When a prosthetic foot lands on its heel, the ankle should yield softly and then return. One elastic block behind the ankle's axle does this.
- It stands on the foot's flat keel. The wing of the rocking ankle block lies 28 mm above the keel when the foot is level.
- The block must touch the wing without rattling at rest. A toe bumper, 33 mm ahead of the axle, pushes the other way.
- Room: from 21 to 38 mm behind the axle, and 30 mm across the foot. The frame around it is 13 mm high, and its opening can be cut to suit.
- Load: 1,200 N on the heel, 34 mm behind the axle.
- Travel: the ankle turns 10° before metal stops meet.
- −10 to 60 °C. Clinics change it by pushing it out downward, once the keel is unscrewed.
- 600 a year.

Centred 29 mm behind the axle, the block takes 1,200 × 34 / 29 = 1.4 kN at every heel strike. Polyurethane of about 85 Shore A carries that and resists wear against the wing.

Its section is 14 × 22 mm with 5 mm corners, so the pressure is about 4.9 MPa. It is 28.9 mm high in a 28 mm gap. The 0.9 mm of squeeze keeps it in touch with the wing at rest. The frame's opening is cut 0.1 mm smaller than the block and grips it, so the lower 13 mm can't bulge and hardly shorten. The 15.9 mm above do the yielding. Under 4.9 MPa this grade gives by about a quarter, or 4 mm. Of that, 0.9 mm is there at rest, so a heel strike turns the ankle by about 6°. At 10° the wing comes down another 5 mm, and the free part is then shortened by 37%. How far it yields in the cold is to be tested.

The section is the same from top to bottom. The block can therefore be sawn from a profile bar without a mould, and it slides straight down out of its opening.

CAD program (FreeCAD, mm):

```python
"""Heel bumper. It stands on z = 0, the keel's top, with its middle at x = 0, 29 mm behind the axle; X points forward.

The heights below count from the floor. The yoke is the frame around the block.
"""

import FreeCAD as App
import Part
from FreeCAD import Vector

KEEL_Z = 16
KEEL_T = 16
YOKE_Z = KEEL_Z + KEEL_T
WING_Z = 60
TOE, HEEL = 1, -1
PADS = {TOE: (33, 22, 32, 0.3), HEEL: (29, 14, 22, 0.9)}
PAD_R = 5

_, long, wide, extra = PADS[HEEL]
pad_height = WING_Z - YOKE_Z + extra

bumper = Part.makeBox(long, wide, pad_height, Vector(-long / 2, -wide / 2, 0))
upright = [e for e in bumper.Edges if e.BoundBox.ZLength > pad_height / 2]
bumper = bumper.makeFillet(PAD_R, upright)

result = bumper
Part.show(result)
```
